A cage for four plug-in modules is loaded with its connectors from behind, then has to be closed and shielded. Datum: x = 0 middle, y = 0 mouth, z = 0 mid-height; mm.
- Opening: side walls' inner faces x = ±14.125, top's underside z = 12.35. The top and side walls end at y = 64.25, the middle wall at y = 64.0.
- The top has windows 1.7 × 1.8 from y = 57.1, and notches 3.4 wide behind y = 63, all at x = ±3.625 and ±10.625.
- Connector housings end at y = 56.4, just under the top. A module going in pushes one back with 18 N.
- Board face z = −12.9; plated holes 1.05 at x = ±3.2 and ±9.5, y = 64.125.
- A press pushes on the cage's top and must drive these pins too.
- Middle wall's tab, 0.25 × 1.5, comes through at x = 0, z = 6.5, and is then folded toward +x.
- A plastic bar below z = −7.3 fills the lower corners; its lugs, 3.0 × 0.9, come through at x = ±7.125, z = −7.75.
- 200,000 a year, closed by hand.

Closing by hand calls for barbs that snap, so the wall is 0.25 nickel silver, hard enough to spring and left bare. A progressive die raises the barbs before it folds the flanges.

Four flanges, 4.0 wide, run forward under the top to y = 56.5. Each carries a barb that springs up into a window and points to the rear, so the cover cannot back out. The flange ends stand 0.1 behind the housings. Two back each housing, so 18 N becomes 9 N a flange.

Between the flanges the wall's upper edge reaches z = 12.35 and lies under the top. The press load goes straight down through it to four eye-of-the-needle pins, 1.2 wide.

Side flanges 3.6 long lie along the walls and cover the corner gaps. Their tips turn in by 25° to lead the cover in. They stop above the plastic bar. Windows for the lugs and a slot for the tab tie the wall to its neighbours.

The model, in CadQuery:

```python
"""Rear cover. Its top edge takes the press through the shell's top, and its sprung side flanges close the corners"""

from math import cos, radians, sin, tan
import cadquery as cq

T = 0.25
BEND_R = 0.25
PLAY = 0.1
CUT = 0.3
PORT_W = 14.0
PORT_H = 8.95
BAND = 6.8
LENGTH = 64.25
STANDOFF = 0.3
PITCH = PORT_W + T
COLUMNS = (PITCH / 2, -PITCH / 2)
IN_W, IN_H = PORT_W + T / 2, BAND / 2 + PORT_H  # half sizes inside
OUT_H = IN_H + T
BOARD, BACK = -OUT_H - STANDOFF, LENGTH - T
PIN_L = 3.05
PIN_W = 1.2
SHOULDER_W = 2.0
REAR_PIN_X, EYE = (-9.5, -3.2, 3.2, 9.5), (0.4, 1.4)
TAB_W = 1.5
SLOT_W = 0.5
SLOT_SHIFT = (SLOT_W - T - PLAY) / 2  # a slot is wider on the side of the fold
REAR_TAB_Z = 6.5
FLARE_L = 0.7
FLARE = 25
LANCE_W, LANCE_L, LANCE_RISE = 1.4, 1.6, 12
COVER_LANCE_Y = 57.1
COVER_LANCE_X = [x + dx for x in COLUMNS for dx in (-3.5, 3.5)]
FLANGE_W, SIDE_FLANGE_L = 4.0, 3.6  # the rear cover's flanges under the top and along the side walls
WALL = 0.9
HOOD_Y = 56.4
KEY_H = 5.6
LUG_W = 3.0
BASE_TOP = BOARD + KEY_H
LOW = (True, False)


def slant(point, length, angle):
    return point[0] + length * cos(radians(angle)), point[1] + length * sin(radians(angle))


def strip(workplane, *points, t=T, r=BEND_R):
    """The section of a bent strip, from the corners of its middle line."""
    corners = [cq.Vector(*point) for point in points]
    ways = [(b - a).normalized() for a, b in zip(corners, corners[1:])]
    middle = [(corners[0], ways[0])]
    for corner, before, after in zip(corners[1:], ways, ways[1:]):
        reach = (r + t / 2) * tan(before.getAngle(after) / 2)
        middle += [(corner - before * reach, before), (corner + after * reach, after)]
    middle.append((corners[-1], ways[-1]))
    left, right = (
        [(p.x - way.y * side, p.y + way.x * side) for p, way in middle] for side in (t / 2, -t / 2)
    )
    outline = workplane.moveTo(*right[0])
    for line in (left, right[::-1]):
        outline = outline.lineTo(*line[0])
        for start, end in zip(line[1:-1:2], line[2:-1:2]):
            outline = outline.lineTo(*start).tangentArcPoint(end, relative=False)
        outline = outline.lineTo(*line[-1])
    return outline.close()


def needle(workplane, length, width, eye):
    """An eye-of-the-needle pin that hangs from the origin."""
    neck, belly, tip = (0.3 * width, -0.15 * length), (width / 2, -length / 2), (0.1 * width, -length)
    return (
        workplane.moveTo(-neck[0], 0)
        .lineTo(neck[0], 0)
        .lineTo(*neck)
        .threePointArc(belly, tip)
        .lineTo(-tip[0], tip[1])
        .threePointArc((-belly[0], belly[1]), (-neck[0], neck[1]))
        .close()
        .moveTo(0, belly[1])
        .ellipse(eye[0] / 2, eye[1] / 2)
        .extrude(T)
    )


def board_pin(x):
    """A cage pin under the wall, with a shoulder that stands on the board."""
    workplane = cq.Workplane("XZ", origin=(x, LENGTH, BOARD))
    height = STANDOFF + T
    foot = SHOULDER_W / 2 - height / tan(radians(55))
    shoulder = (
        workplane.polyline([(-foot, 0), (foot, 0), (SHOULDER_W / 2, height), (-SHOULDER_W / 2, height)])
        .close()
        .extrude(T)
    )
    return shoulder.union(needle(workplane, PIN_L, PIN_W, EYE))


def lance(body, origin):
    """Cuts a barb free in the body and raises it; it points along y from its root at the origin."""
    gap = cq.Workplane("XY", origin=origin).box(
        LANCE_W + 2 * CUT, LANCE_L + CUT, 2 * T, centered=(True, False, True)
    )
    barb = strip(
        cq.Workplane("YZ", origin=origin), (-T, 0), (T, 0), slant((T, 0), LANCE_L - T, LANCE_RISE)
    ).extrude(LANCE_W / 2, both=True)
    return body.cut(gap).union(barb)


wall, flange, side, top = BACK + T / 2, IN_H - T / 2, IN_W - T / 2, IN_H - BEND_R - 2 * T
edge, knee = IN_W - BEND_R - T, (side, wall - SIDE_FLANGE_L)

rear = cq.Workplane("XZ", origin=(0, LENGTH, 0))
cover = rear.moveTo(0, -IN_H).rect(2 * edge, 2 * IN_H, centered=LOW).extrude(T)
cover = cover.union(
    rear.moveTo(0, -IN_H).rect(2 * IN_W - PLAY, BASE_TOP + IN_H - CUT, centered=LOW).extrude(T)
)
for x in REAR_PIN_X:
    cover = cover.union(board_pin(x))

# reliefs beside the top flanges
cover = cover.cut(
    rear.pushPoints([(x, top) for x in COVER_LANCE_X])
    .rect(FLANGE_W + 2 * CUT, BAND, centered=LOW)
    .extrude(T)
)
# slot for the divider's tab
cover = cover.cut(rear.moveTo(SLOT_SHIFT, REAR_TAB_Z).rect(SLOT_W, TAB_W + 2 * PLAY).extrude(T))
# windows for the pipe base's lugs
cover = cover.cut(
    rear.pushPoints([(x, BASE_TOP - WALL / 2) for x in COLUMNS])
    .rect(LUG_W + 2 * PLAY, WALL + PLAY)
    .extrude(T)
)

side_flange = strip(
    cq.Workplane("XY", origin=(0, 0, BASE_TOP + PLAY)),
    (edge - T, wall),
    (side, wall),
    knee,
    slant(knee, FLARE_L, -90 - FLARE),
).extrude(top - BASE_TOP - PLAY)
cover = cover.union(side_flange).union(side_flange.mirror("YZ"))

for x in COVER_LANCE_X:  # a flange slides in under the top and backs the housing
    top_flange = strip(
        cq.Workplane("YZ", origin=(x, 0, 0)), (HOOD_Y + PLAY, flange), (wall, flange), (wall, top)
    ).extrude(FLANGE_W / 2, both=True)
    cover = lance(cover.union(top_flange), (x, COVER_LANCE_Y, flange))

result = cover
```
